The sheet-steel cover of an equipment box on a field robot, 1.5 mm thick and about 5 kg in all, is held at each end by two M4 screws, one 22 mm above the other, that pass through it into nuts behind. A part must spread the screws' pressure on the painted sheet, so that shaking at 3 g doesn't work the holes loose. The screws stand 16 mm from the robot's body, the place is rained on, and 120 parts are needed a year.

Two separate washers would be the obvious answer, but they turn, get lost in the field and dig into paint one by one. One strip under both heads stays square and is hard to drop unnoticed.

It is 20 × 44 mm, which leaves 11 mm from each screw to the strip's end and 6 mm to the robot's body. At 2 mm it is thicker than the sheet it clamps, so it presses as a bar instead of dishing under the heads. The two holes are 4.5 mm, and the corners have a 2 mm radius.

Mild steel S235 is enough: 5 kg at 3 g is about 150 N for the whole cover. The strips are laser-cut, tumbled to take the burr off before it meets the paint, and zinc plated.

The model, in CadQuery:

```python
"""Box cleat."""

import cadquery as cq

CLEAR = {3: 3.4, 4: 4.5, 5: 5.5, 6: 6.6, 8: 9, 10: 11, 12: 13.5}  # ISO 273 medium
CLEAT_W = 20
CLEAT_H = 44
CLEAT_T = 2
CLEAT_PITCH = 22

result = (
    cq.Workplane("XY")
    .rect(CLEAT_W, CLEAT_H)
    .extrude(CLEAT_T)
    .edges("|Z")
    .fillet(CLEAT_T)
    .faces(">Z")
    .workplane(origin=(0, 0, CLEAT_T))
    .rarray(1, CLEAT_PITCH, 1, 2)
    .hole(CLEAR[4])
)
```
